A hidden plate is held to a bathroom wall by two screws in old holes that may each be 1 mm out of place. One of these parts sits under each screw head.

- Screw: 5 mm shank, round head 10 mm across and 3.5 mm high, tightened to about 700 N.
- Plate: a round recess, 14 mm across and 2.5 mm deep, with an 8 mm hole through its floor. Its centre is 17.5 mm from the plate's middle.
- The screw must find its hole in any direction of error.
- With the holes true, the part should stop the plate from creeping round by more than 1°.
- The top of the screw head must stay within 5.5 mm of the recess floor.
- Steam and splashes.
- Needed: 40,000 a year.

A plain washer with a big hole would let the screw find its place, but would not stop the plate from turning. A slot does both. It is 8.5 x 5.2 mm, so the screw can sit 1.75 mm off centre along it, and only 0.1 mm across it. The round outside, 13.8 mm in a 14 mm recess, lets the fitter turn the slot toward the error.

With the slot pointing at the plate's middle, the play is 0.1 mm at the screw and 0.1 mm at the recess. At 17.5 mm that is 0.65° either way.

It is stamped from 1 mm stainless 304 strip, pierced and blanked in one stroke. The narrowest web is 2.65 mm, well over the thickness, so it punches cleanly. The head then ends 4.5 mm above the recess floor.

The part in FreeCAD (millimetres):

```python
"""Slotted washer."""

import FreeCAD as App
import Part
from FreeCAD import Vector

WASHER_D, WASHER_T, SLOT_L, SLOT_W = 13.8, 1, 8.5, 5.2

r = SLOT_W / 2
x = (SLOT_L - SLOT_W) / 2

slot = Part.Wire([
    Part.LineSegment(Vector(-x, -r, 0), Vector(x, -r, 0)).toShape(),
    Part.Arc(Vector(x, -r, 0), Vector(x + r, 0, 0), Vector(x, r, 0)).toShape(),
    Part.LineSegment(Vector(x, r, 0), Vector(-x, r, 0)).toShape(),
    Part.Arc(Vector(-x, r, 0), Vector(-x - r, 0, 0), Vector(-x, -r, 0)).toShape(),
])

washer = Part.makeCylinder(WASHER_D / 2, WASHER_T).cut(
    Part.Face(slot).extrude(Vector(0, 0, WASHER_T))
)

result = washer
Part.show(result)
```
